Each of our dashboard robots has two springy antennae, and each of those ends in a ball. The ball gives the antenna the weight to wobble when the car moves, and it is what people flick with a finger.

It goes on the end of a close-wound wire spring, 2.2 mm outside. The last 7.2 mm of the spring is straight and is meant to disappear inside the ball; glue may be used. Take the point where the spring enters as datum, with the spring's axis as Z.

The antenna swings up to 20° each way, and the ball must neither come loose nor turn askew. The centres of the two balls are about 33.5 mm apart at rest. Sun on the dashboard takes it to 85 °C. With two to a robot, we need 200,000 a year.

A ball of 12 mm hides the spring's 7.2 mm end and leaves 4.5 mm of plastic over the socket. Two of them at 33.5 mm centres stay 21.5 mm apart at rest.

It is moulded solid in ABS: about 870 mm³ x 1.05 mg/mm³ = 0.9 g. This is the weight that makes the antenna swing. A hollow ball would need two halves and a joint in plain view. The price of a solid one is slow cooling and some risk of sink marks, so packing time has to be set with care.

The socket is 2.4 mm wide, 0.1 mm a side over the spring for glue, and opens slightly towards its mouth so that the core pin draws. At 7.5 mm deep, which the ball's curve cuts to 7.36 mm at the rim, it takes in the whole straight end, which rests on its floor, and 0.16 mm more at the mouth. The long engagement keeps the ball straight on its stalk.

The model, in CadQuery:

```python
"""Antenna ball. The origin is its centre; the spring comes in from below along Z, and the brief's datum lies at z = -5.7."""

import math
import cadquery as cq

DRAFT = 0.7
SLOPE = math.tan(math.radians(DRAFT))
PLAY = 0.1
ANTENNA_D = 2.2
BALL_SOCKET = 7.5
SOCKET_D = ANTENNA_D + 2 * PLAY
BALL_D = 12


def grown(size, length):
    """The size at the root of a drafted feature that ends at this size."""
    return size + 2 * SLOPE * length


socket = cq.Solid.makeCone(
    grown(SOCKET_D, BALL_SOCKET) / 2,
    SOCKET_D / 2,
    BALL_SOCKET,
    pnt=cq.Vector(0, 0, -BALL_D / 2),
)
ball = cq.Workplane("XY").sphere(BALL_D / 2).cut(socket)

result = ball
```
